Background: a drone's arm folds on this pin, which also squeezes the hinge so that friction holds the arm. Distances run along the pin from the face that presses on the stack.
- 0 to 1: steel washer, bore 6.2 mm.
- 1 to 17: the arm's tongue with two plain bushes, bore 6 mm, each 6 mm long, one at each end.
- 17 to 24: far ear of the fork, bore 6 mm.
- 24 to 30.2: disc springs, bore 5.2 mm, pulling 2.3 kN.
- 30.2 to 36.4: M5 locknut.
- On the other side, from 0.2 to 6, is the near ear with a 9 mm bore. The pin must slide in it to follow wear.
- Full thrust loads the pin across with up to 1.7 kN, shared by both ears.
- It must be held still while the nut is tightened.
- Rain and spray chemicals. 1,200 a year.

The bushes turn on this pin for its whole life, so it needs a hard, smooth and rust-resistant surface. I turn it from stainless 420, harden it to 48 HRC and grind it.

The shank is 5.97 mm, 0.03 mm under its bores. Across, 1,700 N on two sections of 28 mm² is only 30 MPa of shear. Bending counts for more: 850 N at 7.1 mm, from the middle of the near ear to the middle of the nearer bush, is 6.0 N m, or 290 MPa in the shank. The spring pull adds 2,300 / 28 = 82 MPa there. Together that is about 370 MPa, far below the hardened steel's yield of some 1,300 MPa. The spring pull gives 2,300 / 14.2 = 162 MPa in the M5 thread.

The head is 8.97 mm in diameter and 8 mm long. It slides in the near ear and stands 2 mm out of it, where a 1.5 mm slot takes a screwdriver. The shank stops at 23.5 mm, 0.5 mm inside the far ear, so that the springs bear on the ear and never on the pin's shoulder. The thread runs on to 37.5 mm, about 1 mm past the nut. A 0.3 mm chamfer leads the shank through the bushes.

CAD program (CadQuery, mm):

```python
"""Pivot pin. z = 0 is the face that presses on the stack, and distances along the stack run toward -z. The pin's head slides in the fork's near ear. The locknut and disc springs draw head, thrust washer, bushes and tongue against the far ear with 2.3 kN,
and both bushes' flanges brake the arm. The nut is set with medium threadlocker, so that folding cannot work it back."""

import cadquery as cq

HEAD_W = 30
TONGUE_W = 14
PIN_D, PIN_PLAY, PIN_LEAD, PIN_HEAD, PIN_THREAD, PIN_SLOT = 6, 0.03, 0.3, (9, 8), (5, 14), (1.5, 1.5)
BUSH_FLANGE = (12, 1)
CHEEK = TONGUE_W / 2 + BUSH_FLANGE[1]
THRUST_WASHER = (12, 6.2, 1)


def spun(*points):
    """A profile of (radius, z), revolved about z."""
    return cq.Workplane("XZ").polyline(points).close().revolve(360, (0, 0), (0, 1))


PIN_SEAT = CHEEK + THRUST_WASHER[2]
PIN_SHANK = PIN_SEAT + HEAD_W / 2 - 0.5

r, head, high, screwed, end = (PIN_D - PIN_PLAY) / 2, PIN_HEAD[0] - PIN_PLAY, PIN_HEAD[1], PIN_THREAD[0] / 2, PIN_SHANK + PIN_THREAD[1]
p = spun((0, high), (head / 2 - 0.5, high), (head / 2, high - 0.5), (head / 2, 0), (r, 0), (r, PIN_LEAD - PIN_SHANK), (r - PIN_LEAD, -PIN_SHANK),
         (screwed, -PIN_SHANK), (screwed, 0.5 - end), (screwed - 0.5, -end), (0, -end))
slot = cq.Workplane("XY", origin=(0, 0, high - PIN_SLOT[1])).rect(2 * head, PIN_SLOT[0]).extrude(PIN_SLOT[1])

result = p.cut(slot)
```
